- Holds a breaker's charged cam shaft until the close button is pressed.
- Datum: the latch's pivot, an 8 mm pin; y rearward, z up, in mm.
- Stop pin on the cam shaft: 8 mm, held at y -13, z -48.2, where it moves straight away from the pivot. Load: an estimated 9.9 N m / 30 mm = 330 N.
- Close button: pushes rearward at y -14, z 41, over 8 mm.
- Return spring: hooked on at y 25, z 0, and pulls straight up.
- Discharge lever: its 10 mm round head, at y 67, z -18, moves about 5 forward and must also free the pin. Its arm, 10 mm wide too, runs from the head down to a pivot at y 59, z -72, and pushes as well.
- Blocker: its end lies at y 44.5. Its underside is at z 66 with the poles open and drops to about 50 with them shut; the latch must then be barred.
- Room across: 8.5 mm.
- 5,000 operations, indoors; 1,000 a year.

One flat lever has to answer to a pin, a button, a spring, a second lever and a blocker, all in 8.5 mm of width. It is laser-cut from 6 mm 42CrMo4 and nitrided, because the pin slides off its hook under load. The 8.1 mm bore is ground afterwards.

The hook reaches round the far side of the stop pin. The pin pulls along the line through the pivot, so its load neither opens nor tightens the latch. The hook's arm, 8.5 mm deep, runs 9.75 mm beside that line: 330/51 + 330 x 9.75/72 = 51 MPa.

The hook's face extends 2.5 mm past the pin's centre. The button's 8 mm, at 41 mm from the pivot, turns the latch 11 degrees and draws the hook back about 10 mm, well clear.

A horn 57 mm high passes under the raised blocker. When the blocker has dropped, less than 1 mm is left behind the horn, so the hook stays on the pin. A short finger reaches down to the discharge lever's head.

The model, in build123d:

```python
"""Close latch. Its hook holds the cam shaft's stop pin when the spring is charged. The blocker drops behind its horn; the discharge lever pushes its finger.
Drawn about its pivot, with x rearward, y up and z across. The constants' points are (rearward, up) from the breaker's cover and its cell's floor."""

import math
from build123d import *

PIN = 8
RUN = 0.1
CAM_SHAFT = (-12, 175)
CLOSE_LATCH, STOP_PIN, STOP_ANGLE = (-28, 231), 30, 165
PADDLE_TIP = (-37, 272)
LATCH_HORN = (6, 16, 288)
LATCH_FINGER = (28, 212)
LEVER_WIDE = 6
CLOSE_SPRING = ((-3, 231), (-3, 291))


def polar(radius, angle, centre=(0, 0)):
    return (centre[0] + radius * math.cos(math.radians(angle)), centre[1] + radius * math.sin(math.radians(angle)))


def heading(start, end):
    return math.degrees(math.atan2(end[1] - start[1], end[0] - start[0]))


def rect(a0, a1, b0, b1, radius=0):
    with BuildSketch() as sketch:
        with Locations(((a0 + a1) / 2, (b0 + b1) / 2)):
            if radius:
                RectangleRounded(abs(a1 - a0), abs(b1 - b0), radius)
            else:
                Rectangle(abs(a1 - a0), abs(b1 - b0))
    return sketch.sketch


def discs(diameter, centres=((0, 0),)):
    with BuildSketch() as sketch:
        with Locations(*centres):
            Circle(diameter / 2)
    return sketch.sketch


def slot(start, end, wide):
    with BuildSketch() as sketch:
        with Locations(((start[0] + end[0]) / 2, (start[1] + end[1]) / 2)):
            SlotCenterToCenter(math.dist(start, end), wide, rotation=heading(start, end))
    return sketch.sketch


def outline(*corners):
    """A polygon; a corner with a third number is rounded to that radius."""
    with BuildSketch() as sketch:
        Polygon(*[corner[:2] for corner in corners], align=None)
        for a, b, radius in (corner for corner in corners if len(corner) > 2):
            fillet(sketch.vertices().sort_by_distance((a, b, 0))[0], radius)
    return sketch.sketch


def eased(sketch, radius):
    """The same outline with its inside corners rounded, as a cutter leaves them."""
    face = sketch.face()
    hollow = [corner for corner in face.vertices() if sum(face.is_inside(polar(0.1, angle, tuple(corner))) for angle in range(1, 360, 10)) > 19]
    return Sketch([face.fillet_2d(radius, hollow)])


def pad(sketch, axis, start, end, draft=0, mode=Mode.ADD, rounded=0):
    """Extrudes a sketch along an axis; with draft it narrows toward the end, whose edges may be rounded."""
    plane = {"x": Plane.YZ.offset(start), "y": Plane.XZ.offset(-start), "z": Plane.XY.offset(start)}[axis]
    solid = extrude(sketch, abs(end - start), dir=(0, 0, 1), taper=draft, mode=Mode.PRIVATE)
    if rounded:
        solid = solid.fillet(rounded, solid.edges().group_by(Axis.Z)[-1])
    if (end < start) != (axis == "y"):
        solid = mirror(solid, Plane.XY, mode=Mode.PRIVATE)
    add(plane * solid, mode=mode)


def pocket(sketch, axis, start, end, draft=0, rounded=0):
    pad(sketch, axis, start, end, draft, Mode.SUBTRACT, rounded)


def about(centre, *points):
    return [(point[0] - centre[0], point[1] - centre[1], *point[2:]) for point in points]


(front, back, top), (_, level) = LATCH_HORN, CLOSE_LATCH
tip, eye, pin, root, finger, foot, crown = about(CLOSE_LATCH, PADDLE_TIP, CLOSE_SPRING[0], polar(STOP_PIN, STOP_ANGLE, CAM_SHAFT), (back - 4, level), LATCH_FINGER, (front, level), (back, top))
toe = math.hypot(*pin) + PIN / 2
hook = Rot(0, 0, heading((0, 0), pin)) * outline((0, 5), (0, -8), (30, -14, 6), (toe + 7, -14, 4), (toe + 7, -2), (toe, 2.5), (toe, -5.5, 3.5), (30, -5.5, 6))
with BuildPart() as part:
    pad(eased(discs(18) + slot((0, 0), tip, 10) + slot((0, 0), root, 8) + hook, 3.5), "z", 0, LEVER_WIDE)
    pad(slot(root, finger, 10) + rect(foot[0], crown[0], 0, crown[1]), "z", 0, LEVER_WIDE)
    pocket(discs(PIN + RUN) + discs(3, [eye]), "z", 0, LEVER_WIDE)

result = part.part
```
